- Cross member of a roller conveyor's welded stand. Four in each stand, 800 a year.
- Two join the legs near the floor, with a 40 mm square tube welded between their middles. Two, higher up, carry the drive motor's plate.
- Each fits between upright or level members of 40 mm square tube whose inner faces are 470 mm apart.
- One of the lower braces also ties the conveyor to the robot's base: two M6 screws enter its top, 110 mm either side of the middle.
- Worst load: the chain's peak pull, 1.3 kN, taken by one brace at midspan.
- Welded all round and powder coated; used indoors.

Making four identical braces is simpler than sorting two kinds at the welding jig. Each is 40 x 40 x 3 S235 tube, the size of the members that it meets, sawn square to 470 mm. Faces line up and the corners weld without filler plates.

The chain's pull bends it by 1,300 x 470 / 4 = 153 Nm, or 33 MPa at midspan.

Every brace has two 9 mm holes in one wall, 110 mm from the middle. In the brace that ties to the robot they take M6 rivet nuts, since a 3 mm wall is thin for a thread. The other three are turned so that the holes face down, where they vent the closed tube during welding.

CAD program (CadQuery, mm):

```python
"""Brace."""

import cadquery as cq

CONV_W = 550
LEG = 40
LEG_WALL = 3
LEG_X = (CONV_W - LEG) / 2
LINK_X = 110
RIVET_NUT = {6: (9, 14), 8: (11, 17)}  # flush rivet nuts: hole, length


def box_tube(size, length, holes=()):
    """A rectangular tube along x about its middle; holes are (x, y, diameter) through the top wall."""
    high, wide, wall = size
    bore = (
        cq.Workplane("XY")
        .box(length, wide - 2 * wall, high - 2 * wall)
        .edges("|X")
        .fillet(wall)
    )
    tube = cq.Workplane("XY").box(length, wide, high).edges("|X").fillet(2 * wall).cut(bore)
    for x, y, d in holes:
        drill = cq.Workplane("XY", origin=(x, y, high / 2)).circle(d / 2).extrude(-wall)
        tube = tube.cut(drill)
    return tube


LEG_TUBE = (LEG, LEG, LEG_WALL)


def make_brace():
    return box_tube(LEG_TUBE, 2 * LEG_X - LEG, [(side * LINK_X, 0, RIVET_NUT[6][0]) for side in (-1, 1)])


result = make_brace()
```
